Behind each floating side plate of a gear pump, outlet oil must be kept apart from oil at suction pressure. Your part is that barrier. There are two in a pump, 6,000 a year.

It lies in a groove 4.4 wide and 2.5 deep. Datum: the groove's floor, midway between the shafts. The centreline follows R17.5 about (0, ±22.5), joined by R8 about (−12, 0). At the +x side R4 bends turn each end outward at 15° to the x axis, to the pocket's wall, 26.5 from each shaft.

An iron wall closes the groove 0.11 above its rim; this gap can open to 0.3. A 1.3 mm square backup strip lies against that wall along the groove's inner, low-pressure side.

Pressure from outside the curve is 175 bar, with peaks of 210. The oil is mineral, −20 to 90 °C. At assembly the plate goes in upside down, and nothing may drop out.

Nitrile rubber suits mineral oil at these temperatures, and a pressed moulding gives the curved shape in one piece.

The seal is 3.3 mm high in 2.61 mm of room, so it is squeezed by 21%. With the gap open to 0.3 mm, 15% is left. That squeeze also pushes the plate onto the gears before pressure builds.

The section is an L. Its foot, 3 mm wide and 1.5 high, runs under the backup strip. Only 1.31 mm is free there, so the foot presses the strip against the iron wall, where it covers the gap. The upright is 1.8 mm wide.

Seal and strip fill about 9.4 of the groove's 11.5 mm² between nibs, which leaves the rubber somewhere to go. Seven round nibs on the outer side reach 0.25 mm past the groove's wall and wedge the seal in place when the plate is turned over. Each end is 0.2 mm too long, so that it seals on the pocket's wall.

The model, in OpenSCAD:

```openscad
// Load seal. An L in section, drawn free; it is squeezed 21%. Its foot presses the backup strip onto the casting.

$fn = 192;

CENTRES = 45;
POCKET_D = 53;
AXIS_Y = CENTRES / 2;
GROOVE_R = 17.5;
GROOVE_W = 4.4;
// course of the 3-shaped groove
LEG_ANGLE = 15;
LEG_R = 4;
BRIDGE_R = 8;
// free; the ends are too long by SEAL_OVER
SEAL_W = 3;
SEAL_H = 3.3;
SEAL_FOOT = 1.5;
SEAL_OVER = 0.2;
// nibs wedge the seal in its groove, and it pinches the backup strip
NIBS = 7;
NIB_R = 1.6;
NIB_H = 2;
PINCH = 0.1;
BACKUP_W = 1.3;
STRIP_EDGE = 0.05 - GROOVE_W / 2;

function polar(r, angle, centre = [0, 0]) = centre + r * [cos(angle), sin(angle)];

// Points of an arc, without its last one.
function arc(r, from, to, centre) =
    let (n = ceil(abs(to - from) / 360 * $fn))
    [for (i = [0 : n - 1]) polar(r, from + (to - from) * i / n, centre)];

// The course of the 3-shaped groove, shifted toward the pressure side; its legs end at the radius reach.
function three(shift, reach) =
    let (
        centre = [0, AXIS_Y],
        bridge = -sqrt(pow(GROOVE_R + BRIDGE_R, 2) - pow(AXIS_Y, 2)),
        swing = asin(LEG_R / (GROOVE_R + LEG_R)),
        knee = polar(GROOVE_R + LEG_R, LEG_ANGLE + swing, centre),
        last = 180 + atan2(AXIS_Y, -bridge),
        upper = concat(
            [polar(shift, LEG_ANGLE + 90, polar(reach, LEG_ANGLE, centre))],
            arc(LEG_R - shift, LEG_ANGLE - 90, LEG_ANGLE + swing - 180, knee),
            arc(GROOVE_R + shift, LEG_ANGLE + swing, last, centre),
            arc(BRIDGE_R - shift, last - 180, 0, [bridge, 0])
        ),
        lower = [for (i = [len(upper) - 1 : -1 : 0]) [upper[i][0], -upper[i][1]]]
    )
    concat(upper, [[bridge + BRIDGE_R - shift, 0]], lower);

// Length of a course.
function run(path, i = 0) =
    i < len(path) - 1 ? norm(path[i + 1] - path[i]) + run(path, i + 1) : 0;

// The point at the distance d along a course.
function along(path, d, i = 0) =
    let (step = norm(path[i + 1] - path[i]))
    d <= step || i == len(path) - 2
        ? path[i] + (path[i + 1] - path[i]) * d / step
        : along(path, d - step, i + 1);

// The figure of eight round both gears.
module pocket(d) {
    for (y = [AXIS_Y, -AXIS_Y])
        translate([0, y]) circle(d = d);
}

// The strip between two shifts of that course.
module band(low, high, reach) {
    a = three(low, reach);
    b = three(high, reach);
    polygon(concat(a, [for (i = [len(b) - 1 : -1 : 0]) b[i]]));
}

// A strip in that groove; its ends reach so far over the pocket's wall.
module groove_strip(width, height, over) {
    linear_extrude(height)
        intersection() {
            band(STRIP_EDGE, STRIP_EDGE + width, POCKET_D / 2 + 1);
            pocket(POCKET_D + 2 * over);
        }
}

module above_foot() {
    translate([0, 0, SEAL_FOOT])
        linear_extrude(SEAL_H)
            band(-GROOVE_W, STRIP_EDGE + BACKUP_W - PINCH, POCKET_D / 2 + 2);
}

module nibs() {
    edge = three(STRIP_EDGE + SEAL_W, POCKET_D / 2 - 2 * NIB_R);
    pitch = run(edge) / (NIBS - 1);
    for (k = [0 : NIBS - 1])
        translate(along(edge, k * pitch))
            cylinder(r = NIB_R, h = NIB_H);
}

module seal() {
    difference() {
        groove_strip(SEAL_W, SEAL_H, SEAL_OVER);
        above_foot();
    }
    nibs();
}

seal();
```
